- Job: closes the diaphragm room of a boiler's flow switch and carries the seal of its moving pin.
- Datum: the cover's clamping face, on the pin's axis.
- Housing: 62 mm round face with a 44 mm room; four M3 threads on a 53 mm circle, at 45° to the pressure hole. The diaphragm's rim is clamped between the faces.
- Upstream pressure arrives through a 3 mm hole 26.5 mm from the axis and must reach the room above the diaphragm.
- The diaphragm's hub rises 1.5 mm above the datum at rest.
- Pin: 2.5 mm, slides 2 mm. It is sealed by an O-ring, 2.5 × 1 mm, under a screwed gland: M8 × 1, thread ending 9.9 mm below its shoulder, then a 6.6 mm nose to 12.4 mm.
- Load: 3 bar, water to 85 °C.
- Quantity: 20,000 a year.

At 3 bar the water pushes on the 44 mm room with 0.3 × 1,520 = 456 N, or 114 N a screw, which M3 carries easily. The plate is 5 mm thick, and 3.5 mm over the room. As a plain disc it sees about 15 MPa, low for brass.

I forge it in brass because a tall boss stands on a thin plate; turning that from 63 mm bar would cut most of it away. The sides have 3° and 5° of draft, and 1.5 mm radii ease the flow of metal.

The 1.5 mm recess gives the hub its resting place. A 4 mm wide slot of the same depth leads from the pressure hole into the room.

The boss is 19 mm high from the clamping face to hold the gland: M8 × 1 for 11 mm, a 7 mm bore for the nose, then a 4.2 mm pocket for the O-ring. The pocket squeezes the 1 mm cord to 0.85, 15%, so it seals without much drag on the pin.

CAD program (CadQuery, mm):

```python
"""Sensor cover."""

from math import radians, tan
import cadquery as cq

SENSOR_D = 62
SENSOR_ROOM = 44
SENSOR_PCD = 53
SENSOR_SCREWS = [(x * SENSOR_PCD / 8**0.5, y * SENSOR_PCD / 8**0.5) for x in (-1, 1) for y in (-1, 1)]
LID_T = 5
LID_H = 19
LID_RECESS = 1.5
GLAND_DEEP = 12.5
SENSOR_PIN_D = 2.5
GLAND_HOLES = [(8, GLAND_DEEP - 1.5), (7, GLAND_DEEP), (SENSOR_PIN_D + 1.7, GLAND_DEEP + 1.4), (SENSOR_PIN_D + 0.2, LID_H)]  # M8 x 1, its drill, the O-ring's pocket, the pin's way


def sensor_cover_body():
    return (
        cq.Workplane("XZ")
        .polyline([
            (0, 0),
            (SENSOR_D / 2 + LID_T * tan(radians(3)), 0),
            (SENSOR_D / 2, LID_T),
            (9 + (LID_H - LID_T) * tan(radians(5)), LID_T),
            (9, LID_H),
            (0, LID_H),
        ])
        .close()
        .revolve(360, (0, 0), (0, 1))
        .edges("%CIRCLE")
        .filter(lambda e: abs(e.Center().z - LID_T) < 1e-4)
        .fillet(1.5)
    )


cover = (
    sensor_cover_body()
    .cut(cq.Workplane("XY").circle(SENSOR_ROOM / 2).extrude(LID_RECESS))
    # leads the upstream pressure in
    .cut(cq.Workplane("XY").center(SENSOR_PCD / 2 - 4, 0).slot2D(8 + 4, 4).extrude(LID_RECESS))
    .cut(cq.Workplane("XY").pushPoints(SENSOR_SCREWS).circle(3.4 / 2).extrude(LID_H))
)
for d, depth in GLAND_HOLES:
    cover = cover.cut(cq.Workplane("XY", origin=(0, 0, LID_H)).circle(d / 2).extrude(-depth))

result = cover
```
